The moving end of a cable chain hangs from this part, which rides on a robot's upright axis. Datum: the middle of the axis's rear edge, x sideways, y backward. The support is a level block 60 mm wide, reaching to y = 38 mm, with M4 threads at x = ±20, y = 12 and 28. The chain's end piece, 50 mm wide, lies against the underside between y = 42 and 92, and from x = -52 to -17; from there the chain runs off toward +x. Its two M3 x 6 screws come from below at x = -42, y = 57 and 77, through a 2.5 mm floor. Weight and jerks of chain and cables stay under 20 N. 50 a year.

All the faces it meets lie in one plane, so a flat laser-cut plate in 5052-H32 does the job without a bend.

A neck as wide as the 60 mm block takes four 4.5 mm holes. Behind it the plate widens to a head of 128 x 54 mm, from x = -58 to 70, which covers the end piece fully and the start of the chain's run. Corners are rounded to 3 mm, the inner ones too.

The chain's screws set the thickness. They reach 3.5 mm past the end piece's floor, so 4 mm gives them seven turns of thread cut straight into the plate, and no tip stands out on top. It is also strong enough: 20 N at 39 mm behind the rear screws gives 780 / 136 = 6 MPa beside their holes.

The part in OpenSCAD (millimetres):

```openscad
// Chain plate.

$fn = 96;

CLEARANCE_M4 = 4.5;
CHAIN_SCREW_M = 3;
SMALL_WIDTH = 60;
LINK_SCREW_PITCH = 20;
BOX_TOP_SCREWS = [20, [-12, -28]];
CHAIN_PLATE_X = [-58, 70];
CHAIN_PLATE_Y = [40, 94];
CHAIN_PLATE_T = 4;
CHAIN_SCREWS_AT = [-42, 67];  // middle of the two screws of the chain's moving end
CORNER_R = 3;
eps = 0.01;

function both(half) = [-half, half];

module flat() {
    side = SMALL_WIDTH / 2;
    left = CHAIN_PLATE_X[0];
    right = CHAIN_PLATE_X[1];
    near = CHAIN_PLATE_Y[0];
    far = CHAIN_PLATE_Y[1];
    offset(r = CORNER_R) offset(delta = -CORNER_R)
        offset(r = -CORNER_R) offset(delta = CORNER_R)
            polygon([
                [-side, 1], [side, 1], [side, near], [right, near],
                [right, far], [left, far], [left, near], [-side, near]
            ]);
}

// Through holes in the plate.
module hole(points, d) {
    for (point = points)
        translate([point[0], point[1], -eps])
            cylinder(d = d, h = CHAIN_PLATE_T + 2 * eps);
}

difference() {
    linear_extrude(CHAIN_PLATE_T) flat();
    hole([for (x = both(BOX_TOP_SCREWS[0]), z = BOX_TOP_SCREWS[1]) [x, -z]], CLEARANCE_M4);
    hole([for (y = both(LINK_SCREW_PITCH / 2)) CHAIN_SCREWS_AT + [0, y]], CHAIN_SCREW_M);
}
```
